A refrigerant condenser needs a frame that holds its tubes and leads the fan's air through its fins. Datum: middle of the condenser (x 0), housing front (y 0), housing floor (z 0).

- Tubes: eight, 8 across, running along x at y 33, from z 22 to 232 in steps of 30. They are expanded into their holes.
- Fins: a pack 260.6 long, from y 18 to 48 and z 7 to 247.
- Fan: 200 across, centre z 127, middle of its blades at y 80.
- Grille in front: back of its face at y 2.4; flanges 270.4 apart inside, with screws at y 12: z 67 and 187 on the left, 37 and 217 on the right.
- Floor: M5 threads at x ±115, y 98.
- Warm, at times damp air.
- 1,500 a year.

One folded sheet does three jobs here: tube sheets, fan shroud and mounting. It is 1.21 galvanised steel, laser-cut, because the cut-outs are many and no tool is needed.

The sheet forms a box open to the front. Its back, at y 80, is the shroud, with a 210 hole that leaves 5 around the fan. The 31 between fins and shroud lets the air spread over the whole pack. The two sides run forward to y 4 and carry the eight tube holes, 8.2 across. They are 270.4 apart outside, so the grille slips over them and is screwed into press-in nuts.

All sixteen tube holes are cut at 8.2: holes of 8 would leave the 8 tubes no play, and the tubes would not thread through both sides. Expanding the tubes then closes the gap of 0.2. The fins' holes need the same 8.2, which is asked of their designer.

A top flange closes the box above the fins, so the fan draws little air past them. At the bottom the shroud turns back into a 26 foot with two screw holes, which a driver reaches from above, behind the shroud.

The model, in OpenSCAD:

```openscad
// Condenser frame. z = 0 lies 10 (PLINTH_H) below the housing floor, so every z here is 10 more than in the brief.

$fn = 96;
eps = 0.01;

SCREW_CLEAR = 5.5;  // ISO 273
NUT_HOLE = 6.4;  // self-clinching nuts
PLINTH_H = 10;
SKIN_T = 1.21;
SOLE_W = 26;  // the flange that stands on the base; a driver's handle passes between its screws and the wall
SOLE_SCREW = 18;
GRILLE_W = 268;
COIL_Y = 33;
COIL_Z = 137;
COIL_PITCH = 30;
COIL_TUBES = 8;
COIL_D = 8;
COIL_HOLE = COIL_D + 0.2;  // play for threading the tubes, closed when they are expanded
SHROUD_Y = 80;
COIL_ROWS = [for (k = [0 : COIL_TUBES - 1]) COIL_Z + COIL_PITCH * (k - (COIL_TUBES - 1) / 2)];
CONDENSER_TOP = COIL_ROWS[COIL_TUBES - 1] + COIL_PITCH / 2 + 3;
BLOWER_D = 200;
GRILLE_SCREW_Y = 12;
GRILLE_LEFT_Z = [COIL_Z - 60, COIL_Z + 60];
GRILLE_RIGHT_Z = [COIL_Z - 90, COIL_Z + 90];
CONDENSER_SCREW_X = 115;

half = GRILLE_W / 2 + SKIN_T;
top = CONDENSER_TOP;

// The unit normal on the left of the way from a to b.
function left(a, b) = [a[1] - b[1], b[0] - a[0]] / norm(b - a);

// One face of a folded sheet, at distance d on the left of line.
function face(line, t, d) =
    let (n = len(line) - 1)
    [
        line[0] + d * left(line[0], line[1]),
        for (k = [1 : n - 1])
            let (
                a = left(line[k - 1], line[k]),
                b = left(line[k], line[k + 1]),
                m = cross(a, b) > 0 ? 2 * t : -t,
                centre = line[k] + m * (a + b)
            )
            for (q = [0 : 360 / $fn : 90])
                centre + (d - m) * (a * cos(q) + b * sin(q)),
        line[n] + d * left(line[n - 1], line[n])
    ];

// Section of a sheet of thickness t on the left of line, bent square at each corner to the inside radius t.
module folded(line, t) {
    near = face(line, t, 0);
    far = face(line, t, t);
    polygon(concat(near, [for (i = [len(far) - 1 : -1 : 0]) far[i]]));
}

// A hole along x through the leg whose outside lies at x = side * half.
module leg_hole(d, side, y, z) {
    translate([side * (half - SKIN_T / 2), y, z])
        rotate([0, 90, 0])
            cylinder(d = d, h = SKIN_T + 2, center = true);
}

difference() {
    union() {
        // back and legs
        translate([0, 0, PLINTH_H + 3])
            linear_extrude(top - 2 * SKIN_T - PLINTH_H - 3)
                folded([[half, 4], [half, SHROUD_Y], [-half, SHROUD_Y], [-half, 4]], SKIN_T);

        // sole, back and top
        translate([2 * SKIN_T - half, 0, 0])
            rotate([90, 0, 90])
                linear_extrude(2 * half - 4 * SKIN_T)
                    folded([
                        [SHROUD_Y + SOLE_W, PLINTH_H + SKIN_T],
                        [SHROUD_Y, PLINTH_H + SKIN_T],
                        [SHROUD_Y, top],
                        [4, top]
                    ], SKIN_T);
    }

    // blower opening
    translate([0, SHROUD_Y + 1, COIL_Z])
        rotate([90, 0, 0])
            cylinder(d = BLOWER_D + 10, h = SKIN_T + 2, $fn = 240);

    // coil tubes
    for (side = [-1, 1], z = COIL_ROWS)
        leg_hole(COIL_HOLE, side, COIL_Y, z);

    // clinch nuts for the grille
    for (z = GRILLE_LEFT_Z)
        leg_hole(NUT_HOLE, -1, GRILLE_SCREW_Y, z);
    for (z = GRILLE_RIGHT_Z)
        leg_hole(NUT_HOLE, 1, GRILLE_SCREW_Y, z);

    // screws to the base
    for (x = [-CONDENSER_SCREW_X, CONDENSER_SCREW_X])
        translate([x, SHROUD_Y + SOLE_SCREW, PLINTH_H - eps])
            cylinder(d = SCREW_CLEAR, h = SKIN_T + 2 * eps);
}
```
